A pole with a 15 mm thick hook works this switch lever from the floor, up for ON. 2,000 a year, indoors.

It turns on a 10 mm shaft through the box's left wall; measure from shaft and wall. A washer on the shaft keeps it 1 mm off the wall. At OFF it points forward, 31 degrees down. Two 12 mm crank studs, radius 26, then lie on its line; the crank may lag it by 23 degrees and lead by 10. The crank takes 9.3 Nm. The hand gives 80 N at most; 150 N must do no harm.

The wall has a 67 mm hole round the shaft, to be covered. A cap of radius 36, bolted to the studs outside the lever, keeps the lever on the shaft and covers its openings for the studs. A fixed tooth, radius 37 to 43, 20 to 40 degrees rearward of straight down, limits travel to 90 degrees. Straight below the shaft, a fixed ear 52.5 away has a 9 mm padlock hole, 18 off the wall, for locking OFF. The cover's rim, 84 forward, stands 2.6 proud. Reach: 250 at most.

The eye sits 194 mm from the shaft, so the crank's 9.3 Nm takes 9.3 / 0.194 = 48 N, and the tip at 207 stays within the 250 allowed. The eye is 20 mm for the 15 mm hook, in a bar 30 wide.

The lever is 3 mm C45, laser cut, bent soft at 4.5 inside radius, then hardened and tempered to 30 HRC and zinc plated. Its hub has two curved slots that give the studs their 33 degrees of free travel.

The hub's radius of 42 covers the wall's hole, and the cap covers the hub's slots. The notch for the stop tooth goes in to 36, still outside that hole, but leaves only 3.5 mm of steel beside a slot. At 150 N the lever is estimated to bear 300 MPa of about 750, to be tested.

The bar steps 16.5 mm outward before the cover's rim, which a flat bar 1 mm off the wall would strike. A folded ear stands 2 mm from the fixed one at OFF, so the padlock's shackle is loaded in shear. As the lever swings, the ear's corner, 51.5 from the shaft, passes the fixed one with 1 mm.

The model, in CadQuery:

```python
"""Lever. It turns freely on the shaft, and its slots push the studs only to dead centre. The eye lies at -x; own z points away from the box. z = 0 is the lever's inner face, 1 mm off the wall, and +y is its lower side at OFF."""

from math import cos, degrees, hypot, radians, sin
import cadquery as cq

PLATE = 3
PLAY = 0.3
SLOPE, REACH, LEVER_W, EYE_D, TIP_R, TIP = 31, 194, 30, 20, 22, 13
LEVER_OFFSET = 16.5
LEVER_BEND = 75.5
LEVER_R = 1.5 * PLATE
LEVER_MARKS, LEVER_MARK = [(-98, -8.5), (-90, 3.5), (-106, 3.5)], (3, 0.9)  # dimples on its inner face
THROW = 90
LAG, LEAD = 23, 10  # lost motion: how far the crank may stand behind the lever, and ahead of it
LEVER_HUB, NOTCH_R, STOP_ANGLES = 42, 36, (290, 310)  # a tooth in the hub's notch stops the lever
LOCK_W = 20
LOCK_H = 26
LOCK_HOLE = 9
LOCK_FACE = LEVER_HUB + 1 + LEVER_R + PLATE  # from the shaft to the outside of the lever's ear
JOURNAL_D = 10
STUD_R = 26
STUD_D = 12
JOURNAL_HOLE = JOURNAL_D + PLAY


def polar(r, angle, about=(0, 0)):
    return about[0] + r * cos(radians(angle)), about[1] + r * sin(radians(angle))


def stud_slot(play, end_play, first, last):
    """The way of a stud about the shaft, from one angle to the other."""
    short = degrees((play - end_play) / STUD_R)
    first, last = first + short, last - short
    middle, half = (first + last) / 2, STUD_D / 2 + play
    return (
        cq.Workplane("XY")
        .moveTo(*polar(STUD_R + half, first))
        .threePointArc(polar(STUD_R + half, middle), polar(STUD_R + half, last))
        .threePointArc(polar(half, last + 90, polar(STUD_R, last)), polar(STUD_R - half, last))
        .threePointArc(polar(STUD_R - half, middle), polar(STUD_R - half, first))
        .threePointArc(polar(half, first - 90, polar(STUD_R, first)), polar(STUD_R + half, first))
        .close()
        .extrude(PLATE)
    )


def sector(inner, outer, first, last):
    """A part of a ring, from one angle to the other."""
    middle = (first + last) / 2
    return (
        cq.Workplane("XY")
        .moveTo(*polar(inner, first))
        .lineTo(*polar(outer, first))
        .threePointArc(polar(outer, middle), polar(outer, last))
        .lineTo(*polar(inner, last))
        .threePointArc(polar(inner, middle), polar(inner, first))
        .close()
        .extrude(PLATE)
    )


down = SLOPE + 90
outside = LEVER_R + PLATE  # the outside radius of the bends
tip_x = TIP_R - TIP - REACH
far, near = -LEVER_BEND - PLATE / 2, -LEVER_BEND + PLATE / 2  # both sides of the arm's step

arm = (
    cq.Workplane("XZ")
    .moveTo(0, 0)
    .lineTo(far + outside, 0)
    .tangentArcPoint((far, outside), relative=False)
    .lineTo(far, LEVER_OFFSET - LEVER_R)
    .tangentArcPoint((far - LEVER_R, LEVER_OFFSET), relative=False)
    .lineTo(tip_x, LEVER_OFFSET)
    .lineTo(tip_x, LEVER_OFFSET + PLATE)
    .lineTo(near - outside, LEVER_OFFSET + PLATE)
    .tangentArcPoint((near, LEVER_OFFSET + PLATE - outside), relative=False)
    .lineTo(near, PLATE + LEVER_R)
    .tangentArcPoint((near + LEVER_R, PLATE), relative=False)
    .lineTo(0, PLATE)
    .close()
    .extrude(LEVER_W / 2, both=True)
)

tip_plane = cq.Workplane("XY", origin=(tip_x, 0, LEVER_OFFSET))
tip = tip_plane.circle(TIP_R).extrude(PLATE).intersect(tip_plane.rect(2 * TIP_R, LEVER_W).extrude(PLATE))

# the hub covers the hole in the wall
hub = cq.Workplane("XY").circle(LEVER_HUB).extrude(PLATE)
lever = (
    arm.union(tip)
    .union(hub)
    .edges("|Z")
    .filter(lambda e: -LEVER_HUB < e.Center().x < -LEVER_HUB + 5)
    .fillet(10)
)
lever = (
    lever.cut(sector(NOTCH_R, LEVER_HUB + 1, SLOPE - STOP_ANGLES[1] - THROW, SLOPE - STOP_ANGLES[0]))
    .edges("|Z")
    .filter(lambda e: hypot(e.Center().x, e.Center().y) < NOTCH_R + 1)
    .fillet(1)
)

# the ear for the lock, drawn along +x and turned into place
ear = (
    cq.Workplane("XZ")
    .moveTo(0, 0)
    .lineTo(LEVER_HUB + 1, 0)
    .tangentArcPoint((LOCK_FACE, outside), relative=False)
    .lineTo(LOCK_FACE, LOCK_H)
    .lineTo(LOCK_FACE - PLATE, LOCK_H)
    .lineTo(LOCK_FACE - PLATE, outside)
    .tangentArcPoint((LEVER_HUB + 1, PLATE), relative=False)
    .lineTo(0, PLATE)
    .close()
    .extrude(LOCK_W / 2, both=True)
    .faces(">Z")
    .edges("|X")
    .fillet(5)
)
lock_hole = (
    cq.Workplane("YZ", origin=(LOCK_FACE, 0, LOCK_H - LOCK_HOLE))
    .circle(LOCK_HOLE / 2)
    .extrude(-PLATE)
)
lever = lever.union(ear.cut(lock_hole).rotate((0, 0, 0), (0, 0, 1), down))

lever = lever.cut(cq.Workplane("XY").circle(JOURNAL_HOLE / 2).extrude(PLATE))
for side in (0, 180):
    lever = lever.cut(stud_slot(0.5, 0, side - LAG, side + LEAD))

lever = lever.cut(cq.Workplane("XY", origin=(-REACH, 0, 0)).circle(EYE_D / 2).extrude(LEVER_OFFSET + 2 * PLATE))

dimple = cq.Solid.makeCone(LEVER_MARK[0] / 2, 0, LEVER_MARK[1])
marks = (
    cq.Workplane("XY", origin=(0, 0, LEVER_OFFSET))
    .pushPoints(LEVER_MARKS)
    .eachpoint(lambda loc: dimple.moved(loc), True)
)
lever = lever.cut(marks)

result = lever
```
